A toy planetary rover needs a dish aerial that looks forward and up, purely for show. It plugs into an upright socket: from the centre of the socket's mouth, the hole is 3.9 mm round for 2.6 mm down, and goes on below that with two flats 2.7 mm apart, facing left and right. A camera head turns on a shaft 17 mm behind the socket and sweeps a radius of 9.5 mm, from 3.2 to 10.4 mm above the mouth; the dish must stay clear of it, and must survive a child's sideways finger push of 10 N at its edge. Make 200,000 a year.

A finger at the top edge bends the stem where it leaves the socket, so that section comes first. The stem is 3.8 mm thick and the top edge is 11.6 mm above the mouth: 10 × 11.6 / 5.4 mm³ = 21.5 MPa. Moulded ABS bears that, but it would reach its limit at about twice the push.

The stem goes 3.7 mm deep. Its last 1.1 mm is cut to 2.6 mm across flats, so it lines up fore and aft, and the shoulder above the flats sets its height. The rest is round, for cement.

The bowl is 15.2 mm across, leans back 43 degrees and is centred 6 mm above the mouth. Its rear edge stays about 2.5 mm clear of the camera's sweep. The bowl is only 1.3 mm deep with a 1.2 mm wall, and a three-spoke feed stands on a raised pad. The mould parts along the stem, and a slide along the bowl's axis forms the face.

The part in CadQuery (millimetres):

```python
"""Dish. The bowl opens toward +z, with its rim on z = 0.

DISH_PLACE stands it on the rover, where y runs to the rear, z up, and the socket's mouth is at (0, FOOT_Y, NECK_Z).
"""

import math

import cadquery as cq

SIDES = (1, -1)
LEAD_IN = 0.3
SHELL_EDGE = 0.4
DECK_DRAFT = 4
FOOT_Y = -17
NECK_Z = 36.2
DISH_Y, DISH_Z, DISH_LEAN = -17.8, 42.2, 43
DISH_D, DISH_RIM_W, DISH_RIM_T, DISH_DEPTH, DISH_FLOOR_D, DISH_WALL = 15.2, 1, 0.9, 1.3, 9.6, 1.2
DISH_PAD_D, DISH_PAD_H, FEED_R, FEED_W, FEED_H, FEED_D, FEED_TIP_H = 8.4, 0.4, 3.4, 1.3, 1.2, 1.6, 1.5
STEM_D = 3.8
STEM_L, STEM_FLAT, STEM_FLAT_L = 3.7, 1.3, 1.1  # STEM_L is the depth in the socket; two flats line the stem up, and the shoulder above them stops it


def level(z):
    return cq.Workplane("XY", origin=(0, 0, z))


def trapezoid(width, height):
    """Corners of a trapezoid standing on the x axis, with sides at 75 degrees."""
    top = width / 2 - height / math.tan(math.radians(75))
    return [(-width / 2, 0), (width / 2, 0), (top, height), (-top, height)]


DISH_PLACE = cq.Location((0, DISH_Y, DISH_Z), (90 - DISH_LEAN, 0, 0))
STEM_PLANE = cq.Plane(DISH_PLACE.inverse * cq.Location((0, FOOT_Y, NECK_Z)))  # the socket's mouth, as the dish sees it

rim, floor, back = DISH_D / 2, DISH_FLOOR_D / 2, -DISH_DEPTH - DISH_WALL

# Stem from the foot of its socket up to the back of the bowl, with two flats at its end
stem_end = cq.Workplane(STEM_PLANE).workplane(offset=-STEM_L)
flats = (
    stem_end.pushPoints([(side * (STEM_FLAT + STEM_D / 2), 0) for side in SIDES])
    .rect(STEM_D, STEM_D)
    .extrude(STEM_FLAT_L)
)
stem = (
    stem_end.circle(STEM_D / 2)
    .extrude(DISH_Z - NECK_Z + STEM_L)
    .faces("<Z")
    .edges()
    .chamfer(LEAD_IN)
    .cut(flats)
    .cut(level(-DISH_DEPTH - DISH_WALL / 2).box(DISH_D, DISH_D, DISH_D, centered=(True, True, False)))
)

dish = (
    cq.Workplane("XZ")
    .moveTo(rim - DISH_RIM_W, 0)
    .lineTo(rim, 0)
    .lineTo(rim, -DISH_RIM_T)
    .radiusArc((floor, back), DISH_D)
    .lineTo(0, back)
    .lineTo(0, -DISH_DEPTH)
    .lineTo(floor, -DISH_DEPTH)
    .radiusArc((rim - DISH_RIM_W, 0), -DISH_D)
    .close()
    .revolve(360, (0, 0, 0), (0, 1, 0))
    .faces(">Z")
    .edges()
    .fillet(SHELL_EDGE)
    .union(stem)
)

# Raised pad and the three-spoke feed
pad_z = DISH_PAD_H - DISH_DEPTH
dish = dish.union(level(-DISH_DEPTH).circle(DISH_PAD_D / 2).extrude(DISH_PAD_H, taper=20))
dish = dish.union(level(pad_z).circle(FEED_D / 2).extrude(FEED_TIP_H, taper=DECK_DRAFT))
spoke = (
    cq.Workplane("YZ", origin=(0, 0, pad_z))
    .polyline(trapezoid(FEED_W, FEED_H))
    .close()
    .workplane(offset=FEED_R, centerOption="ProjectedOrigin", origin=(0, 0, pad_z))
    .polyline(trapezoid(FEED_W / 2, FEED_H / 3))
    .close()
    .loft()
)
for angle in (60, 180, 300):
    dish = dish.union(spoke.rotate((0, 0, 0), (0, 0, 1), angle))

result = dish
```
